Inside an explosion-proof cable gland, this seal stops a 30 bar explosion from escaping along the cable's inner sheath, which may be anything from 6 to 10 mm across and is pushed through by hand from the rear. Taking the flat metal face behind the seal as zero, its housing is a 15.5 mm bore up to 6.1 mm forward, then a seat sloping 20° off square down to a 13.5 mm throat that runs on to 16.3 mm; a metal spigot, 12 mm across with a 10.2 mm bore, stands 5.5 mm forward from the rear face. That face arrives last and stops on metal, the explosion comes from the front, temperatures run from -60 to +80 °C, and 20,000 seals are used a year.

One fixed stroke can't squeeze a plain bush onto both 6 and 10 mm, so I separate the jobs: a rim that the housing squeezes, and a lip that stretches to suit the sheath. Silicone is usable down to -60 °C.

The rim is 15.2 mm outside, 12 mm in bore and 7 mm long. Closing the housing to 6.1 mm shortens it by 12%, enough to fill the pocket round the spigot.

A 30° funnel guides the sheath into a lip of 5 mm bore, 5 mm long. The lip points at the explosion, so pressure pushes it onto the sheath. On 10 mm it grows from 8.5 to about 12.1 mm outside, clear of the throat.

The piece is compression moulded. Its outside only narrows towards the lip and its bore only narrows from the rim, so cavity and core both draw straight, and the parting line can lie at the rim's end face. Whether it holds 30 bar is for the type test.

CAD program (build123d, mm):

```python
"""Inner seal."""

from math import radians, tan
from build123d import *

BLEND = 0.4
SEAT_SLOPE = tan(radians(20))  # the rim's front slopes as its seat does, 20° off square
FUNNEL_ANGLE = radians(30)  # between the funnel's wall and the axis
FUNNEL_SLOPE = tan(FUNNEL_ANGLE)
RIM_D, RIM_BORE, RIM_LENGTH = 15.2, 12, 7  # squeezed by an eighth when the metal face behind it has reached its stop, whatever the cable, and then fills its pocket round the spigot
FUNNEL_D, LIP_D, LIP_BORE, LIP_LENGTH = 13, 8.5, 5, 5  # the lip stretches over an inner sheath of 6 to 10, and an explosion presses it on
FUNNEL_Z = RIM_LENGTH + (RIM_D - FUNNEL_D) / 2 * SEAT_SLOPE
LIP_Z = FUNNEL_Z + (FUNNEL_D - LIP_D) / 2 / FUNNEL_SLOPE
LAND_Z = LIP_Z - (LIP_D - LIP_BORE) / 2 * tan(FUNNEL_ANGLE / 2)
LIP_END = LAND_Z + LIP_LENGTH
INNER_SEAL_OUTSIDE = [(RIM_D, 0), (RIM_D, RIM_LENGTH), (FUNNEL_D, FUNNEL_Z), (LIP_D, LIP_Z), (LIP_D, LIP_END)]
INNER_SEAL_INSIDE = [(RIM_BORE, 0), (RIM_BORE, LAND_Z - (RIM_BORE - LIP_BORE) / 2 / FUNNEL_SLOPE), (LIP_BORE, LAND_Z), (LIP_BORE, LIP_END)]


def section(outline, back_to=0, blends=()):
    """The half section between an outline and the axis, or another diameter; blends: the corners that are rounded."""
    with BuildSketch(Plane.XZ) as sketch:
        with BuildLine():
            Polyline((back_to / 2, outline[0][1]), *[(d / 2, z) for d, z in outline], (back_to / 2, outline[-1][1]), close=True)
        make_face()
        for d, z in blends:
            fillet(sketch.vertices().sort_by_distance((d / 2, z))[0], BLEND)
    return sketch.sketch


with BuildPart() as seal:
    revolve(section(INNER_SEAL_OUTSIDE), Axis.Z)
    revolve(section(INNER_SEAL_INSIDE), Axis.Z, mode=Mode.SUBTRACT)

result = seal.part
```
